Needed: the blade that presses hot cover film onto one edge of a carrier tape. A machine has one at each edge. x is measured from the blade's middle along the tape, y outward from the tape's edge, z up from the film.

- The film's edge lies at y -3.25 and the anvil below ends at y -4.25. The seal must fall between them.
- At the front edge a track wall stands at y 0.2 and rises to z 0.6. The head can be set up to 3.5 mm outward.
- The tape advances up to 40 mm between strokes, and the seals must overlap.
- The heated shoe has a slot at y 1 to 5, from z 8.1 up to 18.7, and a 4 mm pin across it at x 0, z 14.1. On this pin the blade must rock to lie flat.
- Force is 40 N in use and 63 N at most, at up to 200 °C and 2,500 strokes an hour.
- Yearly need: 300.

The seal has a band only 1 mm wide to land in. The land is 0.4 mm wide and sits in the middle of it, at y -3.95 to -3.55, with 0.3 mm to spare on each side.

The blade is 56 mm long, so seals overlap even at 40 mm of advance. The land's ends are eased by 0.5 mm, so that no sharp end is pressed into the film.

The land stands on a rib 1.1 mm high, followed by a 45° slope. With the head set 3.5 mm outward, the rib still passes the wall by 0.25 mm and the slope clears its top.

A 3.94 mm tang fits the slot, and its 4.2 mm hole lets it rock on the pin. From the tang a 2.5 mm foot reaches inward: 63 N x 4.8 mm / 58 mm³ = 5 MPa.

O1 is milled, hardened and ground, since wear would round so narrow a land. The blade is symmetrical about its middle, so one part serves both edges.

The part in FreeCAD (millimetres):

```python
"""Seal bar. Here z = 0 is the level of the head's pivot, 5.9 mm below the film."""

import math
import FreeCAD as App
import Part
from FreeCAD import Vector

AFT = Vector(0, 1, 0)
BASE_H = 70
BASE_Z = 75
DECK_Z = BASE_Z + BASE_H
TAPE_T = 0.3
FILM_T = 0.1
LEDGE_H = 20.5
TAPE_Z = DECK_Z + LEDGE_H
SEAL_Z = TAPE_Z + TAPE_T + FILM_T
PIVOT_Z = 160
BLADE_L = 56
BLADE_V = 3
BLADE_T = 4
BLADE_TOP = 24
BLADE_FOOT = (10, 12.5)
BLADE_PIN_H = 20
BLADE_PIN_D = 4
SEAL_V = -3.95
SEAL_W = 0.4
BLADE_RIB, BLADE_RAMP = 1.1, 0.5  # the land stands on a rib that passes the track's wall, and its ends are eased
BLADE_LAND, BLADE_TANG = SEAL_Z - PIVOT_Z, (BLADE_V - BLADE_T / 2 + 0.03, BLADE_V + BLADE_T / 2 - 0.03)
BLADE_FILLET = 0.5


def make_seal_bar():
    land, rib, (inner, outer) = BLADE_LAND, BLADE_LAND + BLADE_RIB, BLADE_TANG
    x = -BLADE_L / 2
    r = BLADE_FILLET

    # section, with the corner between foot and tang rounded
    points = [Vector(x, y, z) for y, z in (
        (inner - r, BLADE_FOOT[1]),
        (SEAL_V, BLADE_FOOT[1]),
        (SEAL_V, land),
        (SEAL_V + SEAL_W, land),
        (SEAL_V + SEAL_W, rib),
        (SEAL_V + SEAL_W + BLADE_FOOT[0] - rib, BLADE_FOOT[0]),
        (outer, BLADE_FOOT[0]),
        (outer, BLADE_TOP),
        (inner, BLADE_TOP),
        (inner, BLADE_FOOT[1] + r),
    )]
    k = r * (1 - math.sqrt(0.5))
    corner = Part.Arc(points[-1], Vector(x, inner - k, BLADE_FOOT[1] + k), points[0]).toShape()
    section = Part.Face(Part.Wire(Part.makePolygon(points).Edges + [corner]))
    blade = section.extrude(Vector(BLADE_L, 0, 0))

    # ramps at both ends of the land
    ends = [e for e in blade.Edges
            if e.CenterOfMass.z < land + 0.01 and abs(e.CenterOfMass.x) > BLADE_L / 2 - 0.01]
    blade = blade.makeChamfer(BLADE_RAMP, ends)

    # pin hole
    pin = Part.makeCylinder((BLADE_PIN_D + 0.2) / 2, BLADE_T, Vector(0, inner, BLADE_PIN_H), AFT)
    return blade.cut(pin)


result = make_seal_bar()
Part.show(result)
```
